Inside a robot joint, this part holds the motor behind the reducer and keeps both on one axis. Distances run backward from the reducer's rear face.

- Reducer: 110 mm across, with a pilot 87 mm across and 1.4 mm high.
- A front bearing plate, 87 x 3 mm, is pressed in from 1.5 to 4.5 mm.
- Stator: 85 mm across, bonded; its rear end is at 43 mm.
- Rear ball bearing, 37 mm outside and 7 mm wide, from 45 to 52 mm.
- Housing: bore 110 mm down to a ledge at 4 mm, then bore 92 mm. Twelve M4 screws on a 102 mm circle pass through the reducer into the ledge and clamp this part.
- On the rear: a circuit board on three M3 pillars at 40 mm radius; a brake solenoid with two M3 screws 24 mm apart, centred at 33 mm radius; a motor lead of 3.5 mm and a sensor lead of 1.5 mm, both at 35 mm radius.
- Angles, seen from the rear and counted anticlockwise from the housing's side branch: pillars at 60, 180 and 300 degrees; solenoid at 120, its two screws in a line square to the radius; motor lead at 240; sensor lead at 205; M4 screws at 15 and every 30 from there.
- Joint torque up to 150 N m. The motor sheds its heat through this part. 150 a year.

Concentricity rules here: reducer, stator and both bearings must share one axis. So all the seats open toward the front and get smaller going in, 87, 85 and 37 mm, and are bored in one chucking. The 87 mm bore takes both the bearing plate and the reducer's pilot.

It is turned from 6061-T6 bar. Aluminium carries the winding's heat to the housing, and the wall round the stator needs only 2.5 mm, because the stator is bonded in.

The front flange is 109.9 mm across and 4 mm thick. It lies between reducer and ledge, so the joint's torque passes through it: 150/0.051/12 = 245 N for each screw to hold by friction.

The rear wall is 8 mm thick. That houses the bearing, with a small lip behind it, and gives enough depth to tap M3 for the pillars and the solenoid. Two holes, 5 and 3 mm, let the motor's and the sensor's leads through.

CAD program (OpenSCAD, mm):

```openscad
// Large motor can. The reducer's rear face lies at z = 28; backward is +z, and +x points to the housing's side branch.

$fn = 96;
eps = 0.01;

WIDE_FIT = 0.1;
TIGHT = 0.01;
LEAD = 0.5;
EDGE = 0.3;

gear_d = 110;
outer_pcd = 102;
outer_count = 12;
ledge_z = 32;
can_d = 90;
can_top = 81;
plate_d = 87;
plate_h = 3;
stator_d = 85;
stator_top = 71;
bearing_d = 37;
bearing_h = 7;
pin_r = 33;
solenoid_ears = 12;
solenoid_screw = 3;
pillar_r = 40;
pillar_screw = 3;
lead_r = 35;
rear_bearing = stator_top + 2;

PILOT_H = 1.5;
PILLAR_START = 60;
SOLENOID_ANGLE = 120;
LEAD_ANGLE = 240;
LEAD_HOLE = 5;
THERMISTOR_ANGLE = 205;
THERMISTOR_HOLE = 3;
CLEAR = 4.5;

z0 = 28;
seat = stator_d / 2;
bearing = (bearing_d - TIGHT) / 2;
lip = rear_bearing + bearing_h + 0.2;
shoulder = z0 + PILOT_H + plate_h;
flange = (gear_d - WIDE_FIT) / 2;
wall = can_top - rear_bearing;

// The half section (radius, z) of the can.
module half_section() {
    polygon([
        [plate_d / 2, z0 + EDGE], [plate_d / 2 + EDGE, z0],
        [flange - LEAD, z0], [flange, z0 + LEAD],
        [flange, ledge_z - LEAD], [flange - LEAD, ledge_z],
        [can_d / 2, ledge_z],
        [can_d / 2, can_top - LEAD], [can_d / 2 - LEAD, can_top],
        [bearing - 2, can_top],
        [bearing - 2, lip],
        [bearing, lip],
        [bearing, rear_bearing + EDGE], [bearing + EDGE, rear_bearing],
        [seat - 1, rear_bearing],
        [seat - 1, stator_top],
        [seat, stator_top],
        [seat, shoulder + EDGE], [seat + EDGE, shoulder],
        [plate_d / 2, shoulder]
    ]);
}

// A hole through everything between two heights.
module drill(d, bottom, top) {
    translate([0, 0, bottom - eps])
        cylinder(d = d, h = top - bottom + 2 * eps);
}

module outer_screws() {
    for (k = [0 : outer_count - 1])
        rotate([0, 0, (k + 0.5) * 360 / outer_count])
            translate([outer_pcd / 2, 0, 0])
                drill(CLEAR, z0, ledge_z);
}

// A flat of each hole faces outward, clear of the step around the stator.
module pillar_holes() {
    for (k = [0 : 2])
        rotate([0, 0, PILLAR_START + k * 120])
            translate([pillar_r, 0, 0])
                rotate([0, 0, 180 / $fn])
                    drill(pillar_screw, rear_bearing, can_top);
}

module solenoid_screws() {
    rotate([0, 0, SOLENOID_ANGLE])
        for (side = [-1, 1])
            translate([pin_r, side * solenoid_ears, 0])
                drill(solenoid_screw, can_top - wall, can_top);
}

// In the motor can's lid, for the phases and for the winding's thermistor.
module lead_holes() {
    for (hole = [[LEAD_ANGLE, LEAD_HOLE], [THERMISTOR_ANGLE, THERMISTOR_HOLE]])
        rotate([0, 0, hole[0]])
            translate([lead_r, 0, 0])
                drill(hole[1], can_top - wall, can_top);
}

difference() {
    rotate_extrude($fn = 192) half_section();
    outer_screws();
    pillar_holes();
    solenoid_screws();
    lead_holes();
}
```
